Each leg of a motion platform stands on a short post, welded to a mild-steel base plate. Design that post.

Its axis leans 20° from vertical, toward the platform's centre. Take as datum the point where the axis meets the plate's top.
- Above, a 62 mm flange sits square to the axis, 32.7 mm along it. A hub under the flange tapers from 29.9 mm at 30° a side, 8 mm long, and has an M12 thread on the axis.
- A dowel must stand 3 mm out of the post's top at 23 mm radius, 38° anticlockwise from the outward direction, seen from above, to set the flange's turn.
- Below, two 5 mm dowels stand 4 mm out of the plate, 26 mm either side of the datum along the lean. The plate has a 24 mm access hole under the axis.

The leg pushes or pulls up to 13.8 kN, as much as 35° off the axis, at a joint 70.7 mm from the datum. We need 900 a year.

This is a leaning post that must weld well and let a loose leg find its place. S235 bright bar of 62 mm matches the flange and needs no turning outside. One mitre at 20° makes the foot, which is then milled.

The side load is 13.8 × sin 35° = 7.9 kN. At 70.7 mm it bends the foot with 560 N·m, or 24 MPa in a 62 mm bar with a 20 mm bore.

The top has a conical socket, 30 mm wide and 8.5 mm deep, so the hub centres itself as it drops in. An M12 screw comes up from below through a 20 mm counterbore. As the side load also tips the flange about its rim, the head can pull 11.3 + 7.9 × 38 / 31 = 21 kN on a web 7.5 mm thick: 50 MPa of shear.

Two 5 mm holes in the foot, 4.5 mm deep, fit over the plate's dowels and hold the post in place for welding. A third, in the top, takes the flange's dowel.

CAD program (CadQuery, mm):

```python
"""Pedestal. z runs up its leaning axis and x points outward; z = 0 is the top of the 8 mm flange, so the post's top is at z = -8 and the brief's datum at z = -40.7."""

import math
import cadquery as cq

FOOT_Z = 76
PEDESTAL_LEAN = 20
PEDESTAL_CLOCK = 38
EDGE = 0.5
CLEAR = {4: 4.5, 5: 5.5, 6: 6.6, 12: 13.5}
COUNTERBORE = {4: 7.5, 5: 9, 6: 10.5, 12: 20}
BASE_T = 9.53
DOWEL_D = 5
DOWEL_L = 8
PEDESTAL_SPAN = 52
DOWEL_DEPTH = 4.5
FOOT_FLANGE_T = 8
CONE_D, CONE_H, CONE_ANGLE = 30, 8, 30  # the flange's hub finds its pedestal by this cone
FOOT_SCREW = 12
FOOT_SCREW_Z = -24
CLOCK_R = 23
CLOCK_OUT = 3
FLANGE_D = 62
YOKE_H = 30
PEDESTAL_L = (FOOT_Z - BASE_T) / math.cos(math.radians(PEDESTAL_LEAN)) - YOKE_H


def ring(d, count, first=0):
    """Points on a circle."""
    return [(d / 2 * math.cos(math.radians(a)), d / 2 * math.sin(math.radians(a))) for a in (first + 360 / count * k for k in range(count))]


CLOCK_PIN = ring(2 * CLOCK_R, 1, PEDESTAL_CLOCK)
PEDESTAL_DOWELS = ring(PEDESTAL_SPAN, 2)
LEAN = math.radians(PEDESTAL_LEAN)
PEDESTAL_FOOT = cq.Plane(
    origin=(0, 0, -PEDESTAL_L),
    xDir=(math.cos(LEAN), 0, -math.sin(LEAN)),
    normal=(math.sin(LEAN), 0, math.cos(LEAN)),
)  # the slanted face, z into the pedestal


def drilled(d, depth):
    """A blind hole down from z = 0 with the drill's point."""
    r = d / 2
    points = [(0, 0), (r, 0), (r, -depth), (0, -depth - r * math.tan(math.radians(20)))]
    return cq.Workplane("XZ").polyline(points).close().revolve(360, (0, 0), (0, 1))


PEDESTAL_BLANK = PEDESTAL_L + FLANGE_D / 2 * math.tan(LEAN) + 1
SOCKET_Z = -FOOT_FLANGE_T - CONE_H - EDGE
SOCKET_R = CONE_D / 2 - (CONE_H + EDGE) * math.tan(math.radians(CONE_ANGLE))
BORE = [
    (0, -FOOT_FLANGE_T),
    (CONE_D / 2, -FOOT_FLANGE_T),
    (SOCKET_R, SOCKET_Z),
    (CLEAR[FOOT_SCREW] / 2, SOCKET_Z),
    (CLEAR[FOOT_SCREW] / 2, FOOT_SCREW_Z),
    (COUNTERBORE[FOOT_SCREW] / 2, FOOT_SCREW_Z),
    (COUNTERBORE[FOOT_SCREW] / 2, -PEDESTAL_BLANK),
    (0, -PEDESTAL_BLANK),
]
CLOCK_DEPTH = DOWEL_L - CLOCK_OUT + EDGE

post = (
    cq.Workplane("XY", origin=(0, 0, -PEDESTAL_BLANK))
    .circle(FLANGE_D / 2)
    .extrude(PEDESTAL_BLANK - FOOT_FLANGE_T)
    .faces(">Z")
    .edges()
    .chamfer(EDGE)
)
bore = cq.Workplane("XZ").polyline(BORE).close().revolve(360, (0, 0), (0, 1))
below_foot = cq.Workplane(PEDESTAL_FOOT).rect(2 * FLANGE_D, 2 * FLANGE_D).extrude(-FLANGE_D)

clock_hole = drilled(DOWEL_D, CLOCK_DEPTH).translate((*CLOCK_PIN[0], -FOOT_FLANGE_T))
dowel_hole = drilled(DOWEL_D, DOWEL_DEPTH).rotate((0, 0, 0), (1, 0, 0), 180).val()
dowel_holes = (
    cq.Workplane(PEDESTAL_FOOT)
    .pushPoints(PEDESTAL_DOWELS)
    .eachpoint(lambda loc: dowel_hole.moved(loc), True)
)

result = post.cut(bore).cut(below_foot).cut(clock_hole).cut(dowel_holes)
```
